A desktop printer stands on this floor, which ties its two side walls together and carries the guides of a sliding bed. With x from the frame's middle, y from its front and z from the table (underside at z 5), the walls' inner faces lie at x ±190.5 and their flanges' at y 2.5 and 253.5, with M3 screws at x ±160, z 15, at x ±184, z 28 and, through the walls, y 14/242, z 15/40. The bed's end blocks, 105 mm wide about x -19, sit at z 57.5 outside the frame, out to y -42.5 and 298.5: M3 at x -65/27, y -34.5 and x -61.5/23.5, y 290, an M8 bolt at x -11.5, y -20.5, and a 42 mm motor below x -18.4, y 278. A chain bracket takes M3 at x -100.5/-90.5, y 78, cable ties hold 10 mm conduits down at x 173, y 53 (running along y) and at x -103, y 42 (along x), and a lead leaves at the rear at x -57, z 24; the belt pulls 50 N at z 69, and 150 are made yearly.

The bed's two supports must stay in line with each other, so I fold both from the same sheet as the floor instead of screwing on brackets. The piece is 2.5 mm 5052 aluminium, laser-cut and bent.

Front and rear flanges rise 20 mm, and 47 mm at the corners, where they meet the side walls' flanges with 0.25 mm of room. Four tabs turn up against the walls. The corner screws end in clinched nuts, except the four at x ±184. These sit only 3.9 mm from the flange's end, where an M3 clinch nut needs 4.8 mm, so I tap their M3 threads straight into the sheet, whose 2.5 mm give five turns.

Each support is an upright with a shelf folded outward. The belt's 50 N acts 44 mm above the upright's root. At the rear the lead's 16 mm hole leaves about 93 mm of width 2 mm higher, so the stress there is 50 x 42/(93 x 2.5²/6) = 22 MPa, far below yield. The gussets stiffen the shelf but stand clear of the upright, to give their bends room, so the shelf's own bend carries the load.

The motor's screw holes are 3.8 mm, which lets the block above place the motor. Two large windows lighten the floor.

The part in FreeCAD (millimetres):

```python
"""Floor plate. z = 0 is its underside, 5 mm above the table; x and y are the frame's."""

import math
import FreeCAD as App
import Part
from FreeCAD import Vector

M3_HOLE = 3.4
M8_HOLE = 8.5
M3_LOOSE = 3.8
M3_TAP = 2.5  # hole to be tapped M3
CLINCH_D = 4.2  # hole for an M3 clinch nut or standoff
BEARINGS = {608: (8, 22, 7, 12.5)}  # bore, outside, width, inner ring
BELT_PITCH = 2
BELT_TIP = 0.95
PULLEY_TEETH = 16
PULLEY_R = PULLEY_TEETH * BELT_PITCH / math.tau
Y_IDLER_R = BEARINGS[608][1] / 2 + BELT_TIP
MOTOR_PITCH = 31
MOTOR_PILOT = 22
HALF_W = 193
DEPTH = 256
FLOOR_Z = 5
T, BEND_R = 2.5, 2.5
WALL_X, OUT_R = HALF_W - T, BEND_R + T
NEST = 0.25  # room at each side, before coating, where one folded piece goes into another
RAIL_H = 20
EAR_L = 47
OPENING_R = 8
FACE_SCREWS = [(160, 10), (184, 23)]  # x, and distance from top or bottom
WALL_SCREW_Y, WALL_SCREW_Z = 14, (10, 35)
TAB_FROM, TAB_TO, RELIEF_X = 8.5, 22, 184
FLOOR_WINDOWS = [(-150, -112, 45, 205, 8), (-78, 152, 45, 205, 8)]
SHELF_Z, SHELF_L, SHELF_W, GUSSET_L, GUSSET_TIP = 57.5, 42.5, 105, 23, 11.5
GROMMETS = {"Small grommet": (16, 12, 19.5, T)}  # hole, bore, flange, panel
REAR_GROMMET_X, REAR_GROMMET_Z = -57, 24
CONDUIT_D = 10
TIE_T = 1
RIGHT, BACK, UP = Vector(1, 0, 0), Vector(0, 1, 0), Vector(0, 0, 1)
FRONT = -BACK
DOWN = -UP
FLOOR_TIES = {"Right conduit": (Vector(173, 53, FLOOR_Z), RIGHT), "Rear conduit": (Vector(-103, 42, FLOOR_Z), BACK)}
BED_X = -19
Y_ROD_PITCH = 85
Y_IDLER_X = 7.5
Y_IDLER_Y = -20.5
Y_MOTOR_Y = 278
Y_RUN_X = Y_IDLER_X - Y_IDLER_R  # the clamped strand is parallel to the rods
Y_MOTOR_X = Y_RUN_X + PULLEY_R
BRACKET_FACE = 8
NARROW = (20, 25, 12, 10)  # pitch, width, bracket's screws from the pin, their pitch


def rect(a0, a1, b0, b1, r=0):
    return [(a0, b0, r), (a1, b0, r), (a1, b1, r), (a0, b1, r)]


def outline(corners):
    """A face from corners (point, radius), the radius 0 where they are sharp."""
    ends, arcs = [], []
    for i, (point, radius) in enumerate(corners):
        if not radius:
            ends.append((point, point))
            continue
        u = (corners[i - 1][0] - point).normalize()
        v = (corners[(i + 1) % len(corners)][0] - point).normalize()
        half = u.getAngle(v) / 2
        w = (u + v).normalize()
        reach = radius / math.tan(half)
        first, last = point + u * reach, point + v * reach
        middle = point + w * (radius / math.sin(half) - radius)
        ends.append((first, last))
        arcs.append((i, Part.Arc(first, middle, last).toShape()))
    arcs = dict(arcs)
    edges = []
    for i, (first, last) in enumerate(ends):
        if i in arcs:
            edges.append(arcs[i])
        following = ends[(i + 1) % len(ends)][0]
        if last.distanceToPoint(following) > 1e-6:
            edges.append(Part.LineSegment(last, following).toShape())
    return Part.Face(Part.Wire(edges))


def prism(axis, start, end, corners):
    """Extrudes an outline along x (drawn in y, z), y (drawn in x, z) or z (drawn in x, y)."""
    points = []
    for a, b, *radius in corners:
        point = {"x": Vector(start, a, b), "y": Vector(a, start, b), "z": Vector(a, b, start)}[axis]
        points.append((point, radius[0] if radius else 0))
    way = {"x": RIGHT, "y": BACK, "z": UP}[axis]
    return outline(points).extrude(way * (end - start))


def block(x0, x1, y0, y1, z0, z1):
    corner = Vector(min(x0, x1), min(y0, y1), min(z0, z1))
    return Part.makeBox(abs(x1 - x0), abs(y1 - y0), abs(z1 - z0), corner)


def holes(points, d, way):
    """Cutters for holes through a sheet, from points on its face."""
    return [Part.makeCylinder(d / 2, T, point, way) for point in points]


FRONT_BLOCK_AT, REAR_BLOCK_AT = Vector(BED_X, Y_IDLER_Y, SHELF_Z), Vector(BED_X, Y_MOTOR_Y, SHELF_Z)
Y_MOTOR_AT = REAR_BLOCK_AT + Vector(Y_MOTOR_X, 0, 0)
FIXED_BRACKET = {"y": Vector(-95.5, 90, FLOOR_Z + T + BRACKET_FACE)}
FIXED_SEATS = {"y": [FIXED_BRACKET["y"] + Vector(side * NARROW[3] / 2, -NARROW[2], -BRACKET_FACE) for side in (-1, 1)]}
REAR_GROMMET_SEATS = [Vector(REAR_GROMMET_X, DEPTH - T - NEST, REAR_GROMMET_Z)]
FRONT_BLOCK_SEATS = [Vector(x, -14, 0) for x in (-46, 46)]
REAR_BLOCK_SEATS = [Vector(k * Y_ROD_PITCH / 2, 12, 0) for k in (-1, 1)]


def pan():
    """The floor without the bed's supports: a channel with ears, and four tabs for the side walls."""
    reach, front, back = WALL_X - BEND_R - 0.1, T + NEST, DEPTH - T - NEST
    plate = prism("x", -reach, reach, [(front, EAR_L), (front, 0, OUT_R), (back, 0, OUT_R), (back, EAR_L),
                                       (back - T, EAR_L), (back - T, T, BEND_R), (front + T, T, BEND_R), (front + T, EAR_L)])
    plate = plate.cut(prism("y", 0, DEPTH, rect(-175, 175, RAIL_H, 2 * EAR_L, OPENING_R)))
    plate = plate.fuse(block(-WALL_X, WALL_X, TAB_TO + T, DEPTH - TAB_TO - T, 0, T)).removeSplitter()
    reliefs, tabs, cutters = [], [], []
    for side in (-1, 1):
        root, wall, inner = side * RELIEF_X, side * WALL_X, side * (WALL_X - T)
        for edge, way in ((0, 1), (DEPTH, -1)):
            reliefs.append(block(root, wall, edge, edge + way * (TAB_TO + T), 0, OUT_R))
            tabs.append(prism("y", edge + way * TAB_FROM, edge + way * TAB_TO,
                              [(root, 0), (wall, 0, OUT_R), (wall, EAR_L), (inner, EAR_L), (inner, T, BEND_R), (root, T)]))
        (x, z), (end_x, end_z) = FACE_SCREWS
        cutters += holes([Vector(side * x, y, z) for y in (front, back - T)], CLINCH_D, BACK)
        cutters += holes([Vector(inner, y, z) for y in (WALL_SCREW_Y, DEPTH - WALL_SCREW_Y) for z in WALL_SCREW_Z], CLINCH_D, RIGHT * side)
        cutters += holes([Vector(side * end_x, y, end_z) for y in (front, back - T)], M3_TAP, BACK)  # too near the flange's end for clinch nuts
    return plate.cut(reliefs).fuse(tabs).removeSplitter().cut(cutters)


def shelf():
    """The front Y support: an upright from the floor's flange, a shelf, and a gusset folded down at each end."""
    # Each gusset stands two sheets' thickness off the upright, which gives the bend its room
    top, root, left, right = SHELF_Z - FLOOR_Z, SHELF_W / 2 - OUT_R - T / 2, BED_X - SHELF_W / 2, BED_X + SHELF_W / 2
    front, back = T + NEST, 2 * T + NEST
    support = prism("x", left, right, [(front, RAIL_H), (back, RAIL_H), (back, top, OUT_R), (-SHELF_L, top), (-SHELF_L, top - T), (front, top - T, BEND_R)])
    corners = [e for e in support.Edges if abs(e.CenterOfMass.y + SHELF_L) < 0.01 and abs(e.Length - T) < 0.01]
    support = support.makeFillet(4, corners)
    support = support.fuse(prism("y", front, back, [(left - 10, T + OUT_R), (right + 10, T + OUT_R), (right + 10, RAIL_H), (right, RAIL_H, 6), (right, RAIL_H + 10),
                                                    (left, RAIL_H + 10), (left, RAIL_H, 6), (left - 10, RAIL_H)])).removeSplitter()
    reliefs, gussets = [], []
    for side in (-1, 1):
        start, outer, inner = [BED_X + side * x for x in (root, SHELF_W / 2, SHELF_W / 2 - T)]
        reliefs.append(block(start, outer, -GUSSET_L - 2 * T, back, top - OUT_R, top))
        gussets.append(prism("y", -GUSSET_L - T, -T, [(start, top), (outer, top, OUT_R), (outer, top - 8), (inner, top - 8), (inner, top - T, BEND_R), (start, top - T)]))
        gussets.append(prism("x", inner, outer, [(-T, top - 8), (-GUSSET_L - T, top - 8), (-T - 2.5, GUSSET_TIP - FLOOR_Z), (-T, GUSSET_TIP - FLOOR_Z)]))
    return support.cut(reliefs).fuse(gussets).removeSplitter()


here = Vector(0, 0, -FLOOR_Z)
support = shelf()
plate = pan().fuse([support, support.mirror(Vector(0, DEPTH / 2, 0), BACK)]).removeSplitter()
cutters = [prism("z", 0, T, rect(*window)) for window in FLOOR_WINDOWS]
cutters += holes([here + FRONT_BLOCK_AT + seat for seat in FRONT_BLOCK_SEATS] + [here + REAR_BLOCK_AT + seat for seat in REAR_BLOCK_SEATS], M3_HOLE, DOWN)
cutters += holes([here + FRONT_BLOCK_AT + Vector(Y_IDLER_X, 0, 0)], M8_HOLE, DOWN)
motor = here + Y_MOTOR_AT
cutters += holes([motor], MOTOR_PILOT + 0.5, DOWN)
cutters += holes([motor + Vector(i * MOTOR_PITCH / 2, j * MOTOR_PITCH / 2, 0) for i in (-1, 1) for j in (-1, 1)], M3_LOOSE, DOWN)
cutters += holes([here + seat for seat in FIXED_SEATS["y"]], CLINCH_D, DOWN)
cutters += holes([here + tie + across * (k * (CONDUIT_D + TIE_T) / 2) + UP * T for tie, across in FLOOR_TIES.values() for k in (-1, 1)], 3.5, DOWN)
cutters += holes([here + seat for seat in REAR_GROMMET_SEATS], GROMMETS["Small grommet"][0], FRONT)

result = plate.cut(cutters).removeSplitter()
Part.show(result)
```
